At the rear end of a sliding antenna arm on an outdoor robot, a part has to carry a 4 mm grip plate 25 above the arm and also stop the arm when it is pushed in. Datum is the antenna's axis on the arm's top face, y rearward. The arm is 25 wide and 12 thick and ends at y = 34, with M5 × 20 screws coming up through it at y = ±24. M4 × 12 screws come down through the plate at x = ±22, y = -18 and 25, and a 14 mm screw head hangs 4.4 below the plate on the axis. The stop is the end of a fixed bridge, 60 wide, at y = -37, whose top is 19 up. Someone may lift the plate with 160 N at y = 71. Yearly need: 300.

The lift tries to tip the block about its front edge. Its moment is 160 × 108 mm; if the rear M5 screw, 61 from that edge, takes it alone, it pulls 283 N. With 8 mm of thread engaged, 6061 aluminium holds that easily.

A plain block sawn from flat bar does the whole job: 60 wide to meet the bridge across its full width, 71 long from the stop to the arm's end, and 25 high. Its front face is the stop, so no extra piece is needed.

A 16 mm bore right through gives the hanging screw head room. The M4 holes are tapped from the top and the M5 holes from below, each 12 deep. They stand apart in plan, so they don't meet. It is anodised black.

The model, in build123d:

```python
"""Riser. Origin: under the antenna post. Its front face stops the arm on the bridge."""

from build123d import *

UP = (0, 0, 1)
DOWN = (0, 0, -1)
BOTH = (1, -1)
HANG = (Align.CENTER, Align.CENTER, Align.MAX)
PITCH = {3: 0.5, 4: 0.7, 5: 0.8, 6: 1, 8: 1.25, 12: 1.75}
PLATE = 3
REAR_Y = 45
MOUNT_Z = 378
REAR_POST_Y = 82
BRIDGE_TOP = 368
GUIDE_HIGH = 16
ARM_THICK = 12
ARM_Y = (-350, 116)
ARM_TOP = BRIDGE_TOP - PLATE - GUIDE_HIGH
GRIP_T = 4
RISER_WIDE, RISER_HIGH, RISER_BORE, RISER_THREAD = 60, MOUNT_Z - GRIP_T - ARM_TOP, 16, 12


def seat(x, y, z, out=UP):
    """Where a screw's head bears; its z points out of the work."""
    return Location(Plane((x, y, z), z_dir=out))


RISER_SCREWS = [seat(0, y, ARM_TOP - ARM_THICK, DOWN) for y in (58, 106)]
GRIP_SCREWS = [seat(s * 22, y, MOUNT_Z) for s in BOTH for y in (64, 107)]


def holes(seats, d, depth=8):
    """Holes under those seats, in the part being built."""
    with Locations(*seats):
        Cylinder(d / 2, depth, align=HANG, mode=Mode.SUBTRACT)


def tap_drill(d, long):
    """Diameter and depth of the drill for a blind thread."""
    return round(d - PITCH[d], 1), long + 3 * PITCH[d]


def tapped(seats, d, long):
    holes(seats, d, long)
    holes(seats, *tap_drill(d, long))


with BuildPart() as riser:
    with Locations((0, REAR_Y - REAR_POST_Y, 0)):
        Box(RISER_WIDE, ARM_Y[1] - REAR_Y, RISER_HIGH, align=(Align.CENTER, Align.MIN, Align.MIN))
    holes([seat(0, 0, RISER_HIGH)], RISER_BORE, RISER_HIGH)
    tapped([seat(s.position.X, s.position.Y - REAR_POST_Y, RISER_HIGH) for s in GRIP_SCREWS], 4, RISER_THREAD)
    tapped([seat(0, s.position.Y - REAR_POST_Y, 0, DOWN) for s in RISER_SCREWS], 5, RISER_THREAD)

result = riser.part
```
